Two equal gears in a robot's wrist head stand too far apart to mesh, so a free-running gear goes between them. Each has 32 teeth of module 1.5, and its axis is 48 mm from the new gear's. Their faces run from 2 to 12 mm above the floor of the gear room.

The new gear turns on one 6000 bearing (10 x 26 x 8), which sits on a fixed pin from 3 to 11 mm above the floor. The gear has to stay on that bearing by itself. The pin's head, 14 mm across, reaches up from the bearing to 16.3 mm, and the cover lies at 16.8.

Each mesh carries up to 292 N, in both directions of turning, at up to about 2,600 rpm in grease. Backlash per mesh is to be 0.04 mm. One per robot, 800 robots a year.

With 48 mm to each neighbour the idler also has 32 teeth, and only passes the motion on. Every tooth is loaded on one side and then on the other in each turn, at about 53 MPa over the 10 mm that mesh. Case-hardened 16MnCr5 suits that.

The bearing sets the width. It sits in a 25.99 mm bore between a 1.5 mm shoulder and a circlip, so the gear body runs from 1.5 to 15 mm above the floor and overlaps both mates. The shoulder is open to 22 mm, so it touches only the outer ring. The pin's head stands free inside the circlip.

Even at the circlip's 27.2 mm groove, 8.5 mm of steel remains under the teeth. There is no keyway, so the blank is simply turned, hobbed and hardened. The bearing seat is ground here and the flanks by a gear maker, with each tooth 0.02 mm thin.

The part in build123d (millimetres):

```python
"""Idler. The floor of the gear room lies at z = 68, and z runs toward the cover."""

import math
from typing import NamedTuple
from build123d import *

ALONG_Z = Plane.XY
EDGE = 0.5  # lead-in on turned ends, and the break on cut edges that a hand meets
PRESS = 0.01
BACKLASH = 0.02


def polar(radius, angle):
    return (radius * math.cos(math.radians(angle)), radius * math.sin(math.radians(angle)))


class Turning(NamedTuple):
    """A turned blank: steps (diameter, from, to) along z, outside and inside, and grooves in the bore. leads: {(side, level): (across, along)} for longer chamfers."""
    outside: list
    inside: list = []
    grooves: list = []
    leads: dict = {}


class Teeth(NamedTuple):
    module: float
    count: int
    start: float = 0
    end: float = 0
    thin: float = BACKLASH  # off each tooth

    @property
    def pitch_radius(self):
        return self.module * self.count / 2

    @property
    def tip(self):
        return self.module * (self.count + 2)

    @property
    def step(self):
        return (self.tip, self.start, self.end)

    @property
    def neck(self):
        return self.module * (self.count - 2.5) - 0.3


CIRCLIPS = {75: (78, 2.65, 2.5, 5), 55: (58, 2.15, 2, 5), 35: (37, 1.6, 1.5, 3.4), 26: (27.2, 1.3, 1.2, 2.8)}  # DIN 472 by bore: groove, its width, the ring's thickness and breadth


def clip_groove(bore, level, way=-1):
    """The groove of a circlip that bears at this level."""
    d, width, *_ = CIRCLIPS[bore]
    return (d, *sorted((level, level + way * width)))


HEAD_TEETH = Teeth(1.5, 32, 70, 80)
AT_6000 = 71
IDLER_TEETH = HEAD_TEETH._replace(start=69.5, end=83)
IDLER = Turning([IDLER_TEETH.step], [(22, IDLER_TEETH.start, AT_6000), (26 - PRESS, AT_6000, IDLER_TEETH.end)], [clip_groove(26, AT_6000 + 8, 1)])


def corners(points):
    """Each corner of a closed outline as (in, middle, out); a third number rounds it."""
    out = []
    for k, (u, v, *radius) in enumerate(points):
        here = Vector(u, v)
        if not radius:
            out.append((here, None, here))
            continue
        back, on = ((Vector(*points[i % len(points)][:2]) - here).normalized() for i in (k - 1, k + 1))
        half = math.radians(back.get_angle(on)) / 2
        leg, rise = radius[0] / math.tan(half), radius[0] / math.sin(half) - radius[0]
        out.append((here + back * leg, here + (back + on).normalized() * rise, here + on * leg))
    return out


def outline(points, plane=Plane.XY, z=0.0):
    bends, edges = corners(points), []
    for (start, middle, end), following in zip(bends, [*bends[1:], bends[0]]):
        if middle is not None:
            edges.append(Edge.make_three_point_arc(start, middle, end))
        if (following[0] - end).length > 1e-6:
            edges.append(Edge.make_line(end, following[0]))
    return Face(Wire(edges)).moved(plane.offset(z).location)


def rectangle(u0, v0, u1, v1, radius=0):
    return [(u, v, *[radius] * bool(radius)) for u, v in ((u0, v0), (u1, v0), (u1, v1), (u0, v1))]


def prism(points, frame, start, end, mode=Mode.ADD, draft=0):
    """Extrudes an outline between two levels of a frame. With draft it narrows on the way, and its corners run anticlockwise."""
    return extrude(outline(points, frame, start), end - start, dir=frame.z_dir, taper=draft, mode=mode)


def spun(points, frame=ALONG_Z, at=(0, 0), mode=Mode.ADD):
    """Revolves a half section (radius, level) about a frame's axis."""
    origin = frame.from_local_coords(at)
    section = outline(points, Plane(origin=origin, x_dir=frame.x_dir, z_dir=-frame.y_dir))
    return revolve(section, Axis(origin, frame.z_dir), mode=mode)


def disc(d, start, end, frame=ALONG_Z, at=(0, 0), mode=Mode.ADD):
    return spun([(0, start), (d / 2, start), (d / 2, end), (0, end)], frame, at, mode)


def stepped(steps, side, leads={}):
    """The profile (radius, level) of turned steps, outside (1) or inside (-1), with every free edge chamfered."""
    points = []
    for k, (d, start, end) in enumerate(steps):
        for level, inward, other in ((start, 1, k - 1), (end, -1, k + 1)):
            drop = (d - steps[other][0]) * side / 2 if 0 <= other < len(steps) else EDGE
            c = EDGE if drop > EDGE + 0.05 else max(drop, 0)
            across, along = leads.get((side, level), (c, c))
            points += [(d / 2 - side * across, level), (d / 2, level + inward * along)][::inward] if c else [(d / 2, level)]
    return [p for k, p in enumerate(points) if not k or math.dist(p, points[k - 1]) > 1e-6]


def turn_blank(blank):
    start, end = blank.outside[0][1], blank.outside[-1][2]
    inside = stepped(blank.inside, -1, blank.leads) if blank.inside else [(0, start), (0, end)]
    if inside[-1][1] < end:
        inside = [*inside[:-2], (inside[-2][0], inside[-1][1]), (0, inside[-1][1]), (0, end)]
    if inside[0][1] > start:
        inside = [(0, start), (0, inside[0][1]), (inside[1][0], inside[0][1]), *inside[2:]]
    spun([*stepped(blank.outside, 1, blank.leads), *reversed(inside)])
    for groove in blank.grooves:
        disc(*groove, mode=Mode.SUBTRACT)


def half_tooth(module, pitch_radius, radius, thin):
    """Half the angle that a 20 degree involute tooth takes at a radius."""
    pressure = math.radians(20)
    there = math.acos(min(1, pitch_radius * math.cos(pressure) / radius))
    return (math.pi * module / 2 - thin) / 2 / pitch_radius + math.tan(pressure) - pressure - math.tan(there) + there


def flank(teeth, thin, tip, pitch_radius=None):
    """Points (radius, half angle) from root to tip."""
    r = pitch_radius or teeth.pitch_radius
    root, top = r - 1.25 * teeth.module, r + tip * teeth.module
    radii = [root + (top - root) * k / 5 for k in range(6)]
    return [(q, math.degrees(half_tooth(teeth.module, r, q, thin))) for q in radii]


def toothed(count, points, z):
    """A wheel's section, with a tooth on +x."""
    edges, step = [], 360 / count
    for k in range(count):
        rising = [Vector(*polar(q, k * step - half), z) for q, half in points]
        falling = [Vector(*polar(q, k * step + half), z) for q, half in reversed(points)]
        following = Vector(*polar(points[0][0], (k + 1) * step - points[0][1]), z)
        edges += [Edge.make_spline(rising), Edge.make_line(rising[-1], falling[0]), Edge.make_spline(falling), Edge.make_line(falling[-1], following)]
    return Face(Wire(edges))


def cut_teeth(teeth):
    rim = Face(Wire.make_circle(teeth.tip / 2 + 1, Plane.XY.offset(teeth.start)))
    gaps = rim - toothed(teeth.count, flank(teeth, teeth.thin, 1.05), teeth.start)
    extrude(gaps, teeth.end - teeth.start, dir=(0, 0, 1), mode=Mode.SUBTRACT)


def keyway(key, bore, start, end):
    prism(rectangle(0, -key.width / 2, bore / 2 + key.way, key.width / 2), ALONG_Z, start, end, Mode.SUBTRACT)


def wheel(blank, teeth, key=None, bore=None):
    turn_blank(blank)
    cut_teeth(teeth)
    if key:
        keyway(key, bore, blank.outside[0][1], blank.outside[-1][2])


with BuildPart() as gear:
    wheel(IDLER, IDLER_TEETH)

result = gear.part
```
